This is the crawler's main side plate, between body and track; 80 a year, left and right alike. Datum: sprocket axis, y forward, z up. The floor is at z = -138.

On the outer face:
- travel drive: 130 pilot through the plate, six M10 on a 156 circle, first at 30°; 300 N m, peak 530
- three roller axles, M10 screws from inside, y = 180, 365, 550, z = -65
- 20 mm idler axle, sliding from y = 752 to 802 at z = 0
- welded anchor for the track's tensioner, y = 375 to 545, z = ±20

At (815, 162) a 25 mm shaft carries the digging head and loads each plate with 10 kN. Both plates must line up there.

Welded to the inner face: a tub from y = 30 to 494, underside at z = 142; a cross plate at y = 445 to 455, with a rib behind it at y = 375 to 445, z = 29 to 39. Behind y = 24 a tail bracket's underside lies at z = 107. A cross member joins the plates' rear ends near y = -98. Two walls of the body are welded to the plate's edge: the rear one, y = 24 to 30, reaches down to z = 100; the front one, y = 754 to 760, stands on the plate at z = 172. Sludge must not pack behind the track.

One flat plate can hold every wheel position and the head's pivot, so their spacing comes from a single laser cut. I use 10 mm stainless 304. At the pivot, 10 kN on 25 × 10 mm is 40 MPa of bearing pressure, and the 34 mm radius eye leaves 21.5 mm of metal round the hole.

The lower edge runs at z = -94, 44 mm off the floor. The top rises to z = 172, which laps 30 mm up the tub's side for the weld. Behind the body it drops to z = 98 and passes 2 mm under the rear wall and 9 mm under the tail bracket.

The drive's hole is 130.5 mm and its screw holes are 11 mm. The idler runs in a slot 20.3 mm wide. Two windows of 220 × 70 mm let sludge wash out. The pivot holes are reamed in line through both plates after welding, because welding would pull two finished holes out of line. Cut at 25 mm, they would leave the reamer nothing to cut. So the laser cuts them at 22 mm, as the model has them, which leaves 1.5 mm all round; after welding they are bored in line and reamed to 25 mm.

The model, in OpenSCAD:

```openscad
// Track plate. x runs forward from the sprocket axis, y up from the floor, which lies 138 below that axis.

$fn = 180;

CLEAR_10 = 11;
TRACK_PITCH = 72;
TRACK_LINKS = 32;
TEETH = 10;
TRACK_INNER_R = 106;
AXLE_Z = 138;
WHEELBASE = (TRACK_LINKS - TEETH) * TRACK_PITCH / 2;
DRIVE_PILOT = 130;
DRIVE_PCD = 156;
DRIVE_BOLTS = 6;
PLATE_T = 10;
PLATE_REAR = -98;
PLATE_BOTTOM = 44;
PLATE_TOP = 310;
ROLLER_D = 82;
ROLLER_Y = [180, 365, 550];
ROLLER_Z = AXLE_Z - TRACK_INNER_R + ROLLER_D / 2;
AXLE_D = 20;
TAKE_UP = [-40, 10];
REAR_Y = 30;
PIVOT_CUT = 22;  // as the laser leaves it; bored in line through both plates after welding, and reamed to 25
PIVOT = [815, 300];

function circle_of(pcd, count, start = 0) =
    [for (k = [0 : count - 1]) let (a = start + 360 * k / count) pcd / 2 * [cos(a), sin(a)]];

function xy(p) = [p[0], p[1]];
function unit(v) = v / norm(v);

// The points of an arc of radius r that rounds the corner at here.
function corner(before, here, after, r) =
    let (
        a = unit(before - here),
        b = unit(after - here),
        half = acos(a * b) / 2,
        centre = here + unit(a + b) * r / sin(half),
        first = here + a * r / tan(half) - centre,
        start = atan2(first[1], first[0]),
        turn = (180 - 2 * half) * sign(cross(b, a)),
        steps = ceil($fn * abs(turn) / 360)
    )
    [for (i = [0 : steps]) let (t = start + turn * i / steps) centre + r * [cos(t), sin(t)]];

// A face through [x, y] or [x, y, corner radius].
module outline(points) {
    n = len(points);
    polygon([
        for (k = [0 : n - 1])
            let (p = points[k])
            each len(p) < 3
                ? [p]
                : corner(xy(points[(k + n - 1) % n]), xy(p), xy(points[(k + 1) % n]), p[2])
    ]);
}

// Round holes, to be cut from the profile.
module pierce(d, spots) {
    for (p = spots)
        translate(p) circle(d = d);
}

// A slot along x; length is between the centres of its ends.
module slot(length, d) {
    hull()
        for (x = [-length / 2, length / 2])
            translate([x, 0]) circle(d = d);
}

DRIVE_HOLES = circle_of(DRIVE_PCD, DRIVE_BOLTS, 30);

module idler_slot() {
    translate([WHEELBASE + (TAKE_UP[0] + TAKE_UP[1]) / 2, AXLE_Z])
        slot(TAKE_UP[1] - TAKE_UP[0], AXLE_D + 0.3);
}

ROLLER_BOLTS = [for (y = ROLLER_Y) [y, ROLLER_Z]];

module track_plate() {
    eye = 34;
    top = 236;
    linear_extrude(height = PLATE_T)
        difference() {
            outline([
                [PLATE_REAR, 90],
                [-50, PLATE_BOTTOM, 30],
                [660, PLATE_BOTTOM, 40],
                [PIVOT[0] + eye, 100, 30],
                [PIVOT[0] + eye, PIVOT[1] + eye, eye],
                [PIVOT[0] - 16, PIVOT[1] + eye, 25],
                [PIVOT[0] - 42, PLATE_TOP, 10],
                [REAR_Y, PLATE_TOP],
                [REAR_Y, top, 3],
                [-45, top, 30],
                [PLATE_REAR, 180]
            ]);
            pierce(DRIVE_PILOT + 0.5, [[0, AXLE_Z]]);
            pierce(CLEAR_10, concat([for (p = DRIVE_HOLES) p + [0, AXLE_Z]], ROLLER_BOLTS));
            pierce(PIVOT_CUT, [PIVOT]);
            idler_slot();
            for (p = [[270, 205], [620, 225]])
                translate(p) slot(220 - 70, 70);
        }
}

track_plate();
```
